A robot's foot rolls sideways about a fore-and-aft pin under the ankle. This piece holds the pin's front end on the foot plate. Quantity: 100 a year.

Datum: the roll axis, along x, with the toe toward −x; origin below the ankle.
- Pin: 8 mm, ending at x = −26. A set screw in the ankle's cross piece clamps it; if that loosens, the pin must still stay in.
- Its flanged bush is 10 mm outside and 9.5 long. The 1 mm flange bears on the ankle's cross piece, whose face is at x = −16.
- Foot plate: top at z = −22. It has two countersunk M5 holes at x = −26.3, y = ±10, and a 4 mm dowel between them. The M5 screws reach 11 mm above the plate.
- The cover over the foot is open back from x = −41, and 25 mm to each side.
- The shin, 18 mm wide, turns on a cross pin at x = 0, z = 22. It leans up to 45° toward the toe, while the foot rolls up to 15° either way. At full lean its front edge passes 15 mm from the cross pin's axis, 60° from upright, and must clear this piece.
- Load from the pin: 620 N downward at the ankle's peak torque.

620 N straight down onto the plate is an easy load, so threads and bush decide the size. The block is milled from 7075-T6.

The rear face stands at x = −17.1. That leaves 1 mm for the bush's flange and 0.1 mm of play. The bush's seat is 11 mm deep and blind, so the pin can't work its way out forward and needs no clip. About 7 mm of metal closes it.

A width of 30 mm lets the M5 threads pass beside the bush. They go 14 mm deep and keep 2.5 mm to the sides, with 2.5 mm in plan to the bush's seat. The dowel between them, in a hole 7 mm deep, sets the axis on the plate.

The length is 18.4 mm, which puts screws and dowel on the block's middle. Its top is at z = 12, with the front corner rounded to 10 mm.

A square rear edge on the top would be in the shin's way. At full roll it would rise to z = 14.8 beside the shin, and at full lean the two would then overlap by 0.2 mm. So that edge has a 2 mm chamfer along its whole width, which leaves 0.8 mm of air and doesn't touch the bush's flange.

The model, in CadQuery:

```python
"""Toe block. The roll axis' bearing blocks: -1 toward the toe, 1 the heel block, which rises to the heel bar."""

import cadquery as cq

SIDES = (-1, 1)
SOLE_DROP = 32
LEAD_IN = 0.4  # chamfer on bores, spigots and shaft ends
PIN, PIN_LENGTH = 4, 10  # dowels between frame pieces

ROLL_BUSH = (8, 10, 9.5)
BUSH_FLANGE_T = 1
CROSS_X = 16
BLOCK_FACE, BLOCK_W, BLOCK_L = CROSS_X + BUSH_FLANGE_T + 0.1, 30, 18.4
SOLE_T = 5
FOOT_PLATE_T = 5
FOOT_FLOOR = SOLE_T + FOOT_PLATE_T - SOLE_DROP  # top of the foot plate
BLOCK_SCREW_D = 5

end = -1

near, far = end * BLOCK_FACE, end * (BLOCK_FACE + BLOCK_L)

# chamfered at the top, clear of the leaning shin
piece = (
    cq.Workplane("XZ")
    .moveTo(far, FOOT_FLOOR)
    .lineTo(near, FOOT_FLOOR)
    .lineTo(near, 10)
    .lineTo(near - 2, 12)
    .lineTo(far + 10, 12)
    .tangentArcPoint((far, 2), relative=False)
    .close()
    .extrude(BLOCK_W / 2, both=True)
)

# blind, so that the pin is captive
roll_bore = (
    cq.Workplane("YZ", origin=(near, 0, 0))
    .circle(ROLL_BUSH[1] / 2)
    .extrude(-(ROLL_BUSH[2] + 1.5))
)
piece = piece.cut(roll_bore).faces(">X").edges("%CIRCLE").chamfer(LEAD_IN)

floor = cq.Workplane("XY", origin=((near + far) / 2, 0, FOOT_FLOOR))
tapped_holes = (
    floor.pushPoints([(0, side * 10) for side in SIDES])
    .circle(BLOCK_SCREW_D / 2)
    .extrude(14)
)
dowel_hole = floor.circle(PIN / 2).extrude(PIN_LENGTH / 2 + 2)

result = piece.cut(tapped_holes).cut(dowel_hole)
```
